- Top plate of a robot's frame: carries the turning head's bearing housing and the tops of the body covers.
- Datum: the head's vertical axis; x to the robot's left, y to the rear.
- Below: four 20 mm posts, tapped M5, at (±100, ±62).
- Above: housing with a 58 mm spigot, 6 mm deep, and four M6 screws on an 80 mm circle at 45°. They reach 6 mm below its flange.
- Cover ribs: M4 at (±138, ±22) and (0, ±118). Top cover: M3 at (±104, ±96).
- Underneath: drive, M4 at (±20, 66) and (−42, 30); slip ring bracket, M4 at (±14, −57).
- An 8 mm switch passes at (−39.5, 0).
- Load: 110 N sideways, 237 mm above the plate.
- Room: a rounded square, 302 × 262 mm.
- Yearly: 100.

Nearly everything here screws into the plate from one side or the other, so it has to be thick enough to thread. I take 8 mm aluminium 6061-T6. The housing's M6 screws then find 6 mm of thread, and no nuts are needed.

The push makes 110 × 0.237 = 26 N m. Spread over two pairs of screws 57 mm apart, that is about 230 N per screw. The plate itself is hardly stressed, so the threads and not bending set the thickness.

The outline follows the covers' rounded square at about 298 × 259 mm, roughly 2 mm inside them all round. Laser cutting makes the outline and the 58.4 mm middle hole. The small holes and threads follow in a jig, because they must agree with several neighbours. The spigot has 0.4 mm of play, so the screws and not the laser-cut edge hold the housing. The plate is anodised.

The model, in FreeCAD:

```python
"""Head plate."""

import math
import FreeCAD as App
import Part
from FreeCAD import Vector

SEAM = 0.3  # each half stands this far from the middle plane
WAIST_Z = 378
TOP_Z = 909
TORSO_ROWS = [(WAIST_Z, 167, 167, 2.0), (415, 160, 157, 2.15), (470, 156, 147, 2.45), (525, 155, 139, 2.85), (585, 155, 135, 3.1), (TOP_Z, 155, 135, 3.1)]  # height, half width, half depth, fullness
TORSO_DRAFT = 1.5
COVER_SCREWS = (104, 96)
POST_AT = (100, 62)
HEAD_PLATE_T = 8
HEAD_PLATE_INSET = 6
TOP_RIB_SCREWS = [(138, -22), (0, -118), (-138, -22)]
HUB_ANGLES = (45, 135, 225, 315)
HOUSING_SPIGOT = 58
HOUSING_SCREW_R = 40
MOUNT_SCREWS = [(20, 66), (-20, 66), (-42, 30)]
HOME_AT = [(-39.5, 0)]
RING_HANG = (14, -57)
CLEAR = {3: 3.4, 4: 4.5, 5: 5.5, 6: 6.6, 10: 11}


def four(x, y):
    return [(x, y), (-x, y), (-x, -y), (x, -y)]


def polar(r, angles):
    return [(r * math.cos(math.radians(a)), r * math.sin(math.radians(a))) for a in angles]


def bore(shape, points, d, depth):
    return shape.cut([Part.makeCylinder(d / 2, depth, Vector(x, y, 0)) for x, y in points])


def round_about(points):
    """The points, and the same turned half round."""
    return [*points, *[(-x, -y) for x, y in points]]


def eased(rows, at):
    """The row at a place between the given ones, on curves that never overshoot them."""
    rates = [[(v - u) / (b[0] - a[0]) for u, v in zip(a, b)] for a, b in zip(rows, rows[1:])]
    slopes = [rates[0], *([2 * p * q / (p + q) if p * q > 0 else 0 for p, q in zip(a, b)] for a, b in zip(rates, rates[1:])), rates[-1]]
    k = min(max(sum(r[0] <= at for r in rows) - 1, 0), len(rows) - 2)
    h = rows[k + 1][0] - rows[k][0]
    t = min(max((at - rows[k][0]) / h, 0), 1)
    past = at - rows[k][0] - t * h
    return [(1 + 2 * t) * (1 - t) ** 2 * a + t * (1 - t) ** 2 * h * p + t * t * (3 - 2 * t) * b + t * t * (t - 1) * h * q + past * (p if past < 0 else q)
            for a, b, p, q in zip(rows[k], rows[k + 1], slopes[k], slopes[k + 1])]


def steps(a, b, count):
    return [a + (b - a) * k / (count - 1) for k in range(count)]


def torso_line(z, inset):
    """Points round the front half of the torso at height z, inset from its outside."""
    def ring(z, t):
        _, a, b, n = eased(TORSO_ROWS, z)
        r = (abs(math.cos(t) / a) ** n + abs(math.sin(t) / b) ** n) ** (-1 / n)
        x, y = r * math.cos(t), r * math.sin(t)
        return Vector(x * (1 - math.tan(math.radians(TORSO_DRAFT)) * y / a), -y, z)
    points = []
    for t in steps(0, math.pi, 21):
        along = ring(z, min(t + 0.002, math.pi)) - ring(z, max(t - 0.002, 0))
        along.normalize()
        out = Vector(-along.y, along.x, 0)
        lean = (ring(z + 0.5, t) - ring(z - 0.5, t)).dot(out)
        p = ring(z, t) - out * (inset * math.hypot(1, lean))
        points.append(Vector(p.x, p.y * (0 < t < 3.14) - SEAM, z))
    return points


def torso_arcs(inset, whole=False):
    """The torso's top outline as a chain of arcs in the plane z = 0: its front half, or all of it."""
    points = [(p.x, p.y) for p in torso_line(TOP_Z, inset)]
    if whole:
        points = [(points[0][0], 0), *points[1:-1]]
        points = [*round_about(points), points[0]]
    points = [Vector(x, y, 0) for x, y in points]
    return [Part.Arc(*points[k:k + 3]).toShape() for k in range(0, len(points) - 2, 2)]


HOUSING_SCREWS = polar(HOUSING_SCREW_R, HUB_ANGLES)
RING_HANGERS = [(x, RING_HANG[1]) for x in (RING_HANG[0], -RING_HANG[0])]
HEAD_PLATE_THREADS = {6: HOUSING_SCREWS, 4: round_about(TOP_RIB_SCREWS) + MOUNT_SCREWS + RING_HANGERS, 3: four(*COVER_SCREWS)}

plate = Part.Face(Part.Wire(torso_arcs(HEAD_PLATE_INSET, whole=True))).extrude(Vector(0, 0, HEAD_PLATE_T))
plate = bore(plate, [(0, 0)], HOUSING_SPIGOT + 0.4, HEAD_PLATE_T)
plate = bore(plate, four(*POST_AT), CLEAR[5], HEAD_PLATE_T)
plate = bore(plate, HOME_AT, 8.5, HEAD_PLATE_T)
for size, points in HEAD_PLATE_THREADS.items():
    plate = bore(plate, points, size, HEAD_PLATE_T)

result = plate
Part.show(result)
```
